The operator of a turntable reads its angle at the top of the rim against a fixed mark. Depths run back from the table's front face.

- The table is 350 mm across. Its rim has ticks 1.2 mm wide that start at the front face, short ones 3.5 mm long and long ones 5.5
- The housing's flat top lies 176 mm above the table's axis and begins at depth 18
- Two M3 threads in it, on the centre line, at depths 27 and 42
- The table turns freely beneath; nothing may touch it
- Reach at most 5 mm in front of the table's face, where fixtures are mounted
- Must stand out against a black machine
- 120 a year

A flat strip lying on the housing's top already clears the rim by 1 mm, so the pointer needs no step. I mill it from 6061 bar, 15 mm wide and at least 7 thick so that it holds the lip, down to a strip 3 thick, and leave it bright against the black.

The ticks are read through a 4 mm hole centred at depth 3.5. That is where the short ticks end, and the long ones run on to the hole's rear edge, so the two can be told apart.

At the front the strip turns down into a 4 mm lip. It hangs 1.5 mm clear of the table's face and ends 3.5 mm in front of it, inside the 5 allowed. The upper front edge is bevelled by 2 mm. The two screws stand 15 mm apart along the strip and keep it square to the rim.

The model, in CadQuery:

```python
"""Pointer. y is the depth behind the table's front face; z = 0 is the housing's top, 176 above the table's axis."""

import cadquery as cq

TICK_SHORT = 3.5
POINTER_W, POINTER_T, POINTER_FRONT, POINTER_GAP, POINTER_END, POINTER_LIP, POINTER_BEVEL, POINTER_SCREW_YS = 15, 3, -3.5, 1.5, 50, 4, 2, (27, 42)

pointer = (
    cq.Workplane("YZ")
    .polyline([
        (POINTER_END, 0),
        (POINTER_END, POINTER_T),
        (POINTER_FRONT, POINTER_T),
        (POINTER_FRONT, -POINTER_LIP),
        (-POINTER_GAP, -POINTER_LIP),
        (-POINTER_GAP, 0),
    ])
    .close()
    .extrude(POINTER_W / 2, both=True)
    .edges("|X").edges(">Z").edges("<Y")
    .chamfer(POINTER_BEVEL)
)

pointer = (
    pointer.copyWorkplane(cq.Workplane("XY", origin=(0, 0, POINTER_T)))
    .pushPoints([(0, y) for y in POINTER_SCREW_YS])
    .hole(3.4)
    .pushPoints([(0, TICK_SHORT)])
    .hole(4)  # the rim's ticks are read through it
)

result = pointer
```
